Two hand levers on a tracked machine shift gearbox rails, and both use the same lower piece: 600 a year. Datum is the lever's pivot.

The pivot is a 12 mm shoulder screw that leaves 10.5 mm for this piece. An 8 mm cross pin in the rail sits 107 mm above the pivot. It moves sideways in a straight line, in two steps of 15 mm from the upright position. The hand rod is 14 mm round; its centreline stands straight above the pivot, its lower end is 245 mm up, and it can be welded along its side up to 280 mm.

One of the levers also tilts across to a second rail's pin at the same height. It may do so only in neutral, when the pins line up. Otherwise the second pin stands 15 mm to one side and must be blocked.

Allow for 200 N on a knob 560 mm above the pivot, outdoors in wet dirt.

A flat lever does all of this, so I cut it by laser from 10 mm S355, ream the pivot to 12 mm and zinc it against the wet only after the rod is welded on: zinc under the torch gives harmful fume and a porous weld. The shoulder screw then leaves 0.5 mm of end play.

The pin travels straight while the lever swings, so its distance from the pivot grows from 107 to √(107² + 30²) = 111 mm. An upright slot 16 mm long and 8.3 mm wide holds it all the way.

Solid wings beside the slot reach 18 mm to one side and 22 mm to the other. A second pin 15 mm off centre meets plate and not slot, so the lever cannot cross over in gear.

Above the slot the plate steps aside to stand against the rod's flank, 7 mm from its centre, for a weld 35 mm long. At the rod's lower end the plate is about 22 mm wide, and 200 N × 315 mm gives about 80 MPa. That is for shifting. A push across against the blocked second pin bends the plate over its 10 mm thickness, and the worst place is the step, 27 mm wide and 408 mm below the knob: 200 × 408 / (27 × 10² / 6) = about 180 MPa, half the 355 MPa at which S355 yields.

CAD program (CadQuery, mm):

```python
"""Gear foot, drawn lying flat: the origin is the pivot and y points up the lever. GEAR_PIVOT_Z and FOOT_TOP are heights above the ground."""

import cadquery as cq

LEVER_D = 14
FOOT_T = 10
GEAR_PIVOT_Z = 245
GEAR_ARM = 107
FOOT_TOP = 525

bottom, wing, top = -16, GEAR_ARM, FOOT_TOP - GEAR_PIVOT_Z
head = [(-LEVER_D / 2, top), (-27, top)]
outline = [(13, bottom), (18, wing + 8), (-LEVER_D / 2, wing + 45), *head, (-34, wing + 40), (-18, wing - 14), (-13, bottom)]

foot = (
    cq.Workplane("XY")
    .polyline(outline)
    .close()
    .extrude(FOOT_T)
    .edges("|Z")
    .fillet(4)
    .faces(">Z")
    .workplane(origin=(0, 0, FOOT_T))
    .hole(12)
    .pushPoints([(0, GEAR_ARM + 1.5)])
    .slot2D(16, 8.3, 90)
    .cutThruAll()
)

result = foot
```
